A rubber footshell latches onto the foam heel of a prosthetic foot. Foam alone is too soft to hold the latch, so a hard piece in the heel's ledge takes it.

With y measured rearward from the leg's axis:

- The heel's outline at the ledge is 51 mm wide, with a half-round back that ends at y = 60. The hard piece must not stand out of it.
- The shell's lip lies on top, from y = 20 rearward. It covers 2.9 mm at each side and 4.9 mm at the back, with a thin sock in between.
- A foam column about 42 mm wide rises from the middle of the ledge and must stay joined to the foam below.
- The lip snaps over the edge at assembly and is levered off for inspection.
- Wet use, −10 to 60 °C.
- 5,000 are needed a year.

The latch needs a firm edge that survives being levered over many times, and PA6 is tough enough for that when wet. The part is a flat 2 mm plate, injection moulded and parted on its underside.

Its outline is that of the heel, so its edge lies flush and the lip gets all the overlap there is. It starts at y = 17, 3 mm ahead of the lip, and leaves the front of the heel soft.

A window 28 mm wide, from y = 25 to 46, lets the foam run through, so that column and foot are one piece of foam and the plate is locked between them. Round the window remain 11.5 mm at the sides, 14 mm at the back and 8 mm in front, which keeps the ring closed. The upper edge is rounded by 0.6 mm, where the sock and lip slide over it.

The model, in CadQuery:

```python
"""Heel plate."""

import cadquery as cq

SEAT_Z = 9
SOCK_T = 0.6
PAD_W = 51
PAD_REAR_Y = 60
PAD_H = 10.5
PAD_EDGE_R = 0.6
PAD_Z = SEAT_Z + SOCK_T
LEDGE_Z = PAD_Z + PAD_H
PLATE_T, PLATE_FRONT, PLATE_WINDOW = 2, 17, (28, 25, 46, 4)  # a hard plate in the ledge takes the latch; its window's width, front, back and corner radius


def plan(width, front, rear):
    """A symmetric outline with a straight front and a half circle at the back."""
    half = width / 2
    waist = rear - half
    return (
        cq.Workplane("XY", origin=(0, 0, LEDGE_Z))
        .moveTo(-half, waist)
        .lineTo(-half, front)
        .lineTo(half, front)
        .lineTo(half, waist)
        .threePointArc((0, rear), (-half, waist))
        .close()
    )


width, front, rear, front_r = PLATE_WINDOW
window = plan(width, front, rear).extrude(-PLATE_T).edges("|Z and <Y").fillet(front_r)

plate = (
    plan(PAD_W, PLATE_FRONT, PAD_REAR_Y)
    .extrude(-PLATE_T)
    .faces(">Z")
    .edges("not <Y")
    .fillet(PAD_EDGE_R)
    .cut(window)
)

result = plate
```
